A soft actuator is kept straight by two small cranks, and each crank hinges on the frame through a bending film. This is that film, 80 a year.

Measure from the hinge line, outward positive. The frame's shelf runs from -0.84 to -0.40 mm. The crank's block ends at +0.6 mm. Both links are 1.8 mm wide, and stiff skins will be bonded to both faces of the film. A tongue of skin 0.3 mm wide reaches into the hinge from each side along the centreline and must not touch the film there.

At 330 Hz the crank swings 24° to each side of straight for millions of beats, and 37° in short bursts, with 0.04 N sideways. At assembly a gauge holds it 20° off straight; let go and unpowered, it rests at about 11°. The hinge may resist with 0.008 N mm/rad at most, so that it doesn't hold the actuator back.

Polyimide film of 0.025 mm bears this sort of bending. With 0.65 mm free, 37° strains it by 0.025 × 0.65 / (2 × 0.65) = 1.2%, or 31 MPa at 2.5 GPa, from bending alone.

A full strip 1.8 mm wide would resist with 0.0090 N mm/rad, over the limit. A window 0.5 mm wide in the middle leaves two straps of 0.65 mm and brings it to 0.0065. The edges do nearly all the work against sideways load: the straps keep 98% of the strip's second moment on edge. The window also clears the tongues by 0.1 mm on each side, and its corners have 0.08 mm radii. Stress peaks at the straps' corners, so their life is still to be tested.

The film continues as a flat tail to the shelf's inner end and as a tab to the end of the crank's block, both for bonding. It is laser-cut flat and takes its bend of about 20° at assembly.

The model, in CadQuery:

```python
"""Guide ground film: the film between the frame's shelf and a small crank, which guides the actuator (the roll).

The hinge line is at x = 0, outward is +x. The crank's tab lies level; the shelf's tail slopes up by the bend at rest.
Rest is drawn as the assembly gauge holds it; let go, the films draw the crank part of the way back to straight.
The main linkage, by which the actuator swings a wing, is here only because its travel sets that bend. A leaf is a film with its skins.
"""

import math
import cadquery as cq

PLATE = 0.16
THICK_PLATE = 0.24
SKIN = 0.07
FILM = 0.025  # polyimide film, type HN, 2.5 GPa; a stiffer type would hold the actuator back
MAIN_FILM, GROUND_FILM = 0.05, 0.1  # the same grade, for the main linkage's drive leaf and its ground leaf
BOND = 0.012  # acrylic sheet adhesive, tacked to the skins' stock and cut with it
STACK = FILM + 2 * (BOND + SKIN)
MAIN_STACK = MAIN_FILM + 2 * (BOND + SKIN)
GROUND_STACK = GROUND_FILM + 2 * (BOND + SKIN)
CORNER = 0.08  # the beam's radius in inside corners
FRONT_PLATE_X = -0.6  # inner face
SHELF_L = -FRONT_PLATE_X - PLATE
BLOCK_L = 0.6  # from the pivot to the end of a crank's block
STROKE = 41  # the wing's whole swing in degrees; short, to spare the flexures
BIAS = 12  # the wing's angle from straight outward in the assembly gauge; let go, the films draw it 5 back
MAIN_GAP = 0.55  # free length of a flexure in the drive leaf
GROUND_GAP = 1.1  # the ground flexure is thick and long, so that the push on the crank can't kink it at one end
MAIN_COUPLER = 1.3  # from flexure to flexure; its length keeps the side force on the guides small
MAIN_X = 0.95
MAIN_SPACER = 3 * PLATE
MAIN_CRANK = MAIN_SPACER + (MAIN_STACK + GROUND_STACK) / 2
GROUND_SETBACK = (GROUND_GAP - MAIN_GAP) / 2  # both flexures end at the crank's block, so the longer one's middle lies further in
GROUND_X = MAIN_X - GROUND_SETBACK


def main_arm(angle):
    """From the ground flexure to the drive flexure, with the wing at this angle."""
    a = math.radians(angle)
    return cq.Vector(
        GROUND_SETBACK * math.cos(a) - MAIN_CRANK * math.sin(a),
        GROUND_SETBACK * math.sin(a) + MAIN_CRANK * math.cos(a),
    )


MAIN_Y = -main_arm(BIAS).y  # puts the drive film on the actuator's axis
MAIN_PINS = [cq.Vector(GROUND_X, MAIN_Y) + main_arm(angle) for angle in (BIAS, STROKE / 2, -STROKE / 2)]
WRIST_X, WRIST_IN, WRIST_OUT = (pin.x - math.sqrt(MAIN_COUPLER ** 2 - pin.y ** 2) for pin in MAIN_PINS)
TRAVEL_IN, TRAVEL_OUT = WRIST_IN - WRIST_X, WRIST_OUT - WRIST_X  # voltage only lengthens the roll; resonance carries it back past rest
THROW = (TRAVEL_IN + TRAVEL_OUT) / 2  # from rest to mid-stroke
GUIDE_GAP = 0.65
STRAP_W = 0.65  # the straps take the main coupler's side force on edge
GUIDE_W, GUIDE_X, GUIDE_SPACER = 1.8, 0.4, THICK_PLATE
GUIDE_CRANK = GUIDE_SPACER + STACK
GUIDE_BIAS = math.degrees(math.asin(THROW / GUIDE_CRANK))


def link(start, end, width, thickness):
    return (
        cq.Workplane("XY")
        .box(end - start, width, thickness, centered=(False, True, True))
        .translate((start, 0, 0))
    )


def strap_window(length, depth):
    """What is cut from a guide's film between the two straps of a flexure."""
    return cq.Workplane("XY").box(length, GUIDE_W - 2 * STRAP_W, depth).edges("|Z").fillet(CORNER)


def flexure_radius(gap, angle):
    """Of a film's middle plane, bent by this angle within its gap."""
    return gap / 2 / math.tan(math.radians(angle / 2))


def bent_film(width, thickness, gap, angle):
    """The film in the gap, bent as it sits at rest."""
    radius = flexure_radius(gap, angle)

    def at(z, turn):
        a = math.radians(turn)
        return gap / 2 - (radius - z) * math.sin(a), radius - (radius - z) * math.cos(a)

    low, high = -thickness / 2, thickness / 2
    return (
        cq.Workplane("XZ")
        .moveTo(*at(low, 0))
        .threePointArc(at(low, angle / 2), at(low, angle))
        .lineTo(*at(high, angle))
        .threePointArc(at(high, angle / 2), at(high, 0))
        .close()
        .extrude(width / 2, both=True)
    )


window = strap_window(GUIDE_GAP * math.cos(math.radians(GUIDE_BIAS / 2)), 2 * GUIDE_GAP)
crank = link(GUIDE_GAP / 2, BLOCK_L, GUIDE_W, FILM)
tail = link(-GUIDE_X - SHELF_L, -GUIDE_GAP / 2, GUIDE_W, FILM)

# flat inside the crank, bent in the gap as it sits at rest, flat again along its tail
result = (
    bent_film(GUIDE_W, FILM, GUIDE_GAP, GUIDE_BIAS)
    .cut(window.rotate((0, 0, 0), (0, 1, 0), GUIDE_BIAS / 2))
    .union(crank)
    .union(tail.rotate((0, 0, 0), (0, 1, 0), GUIDE_BIAS))
)
```
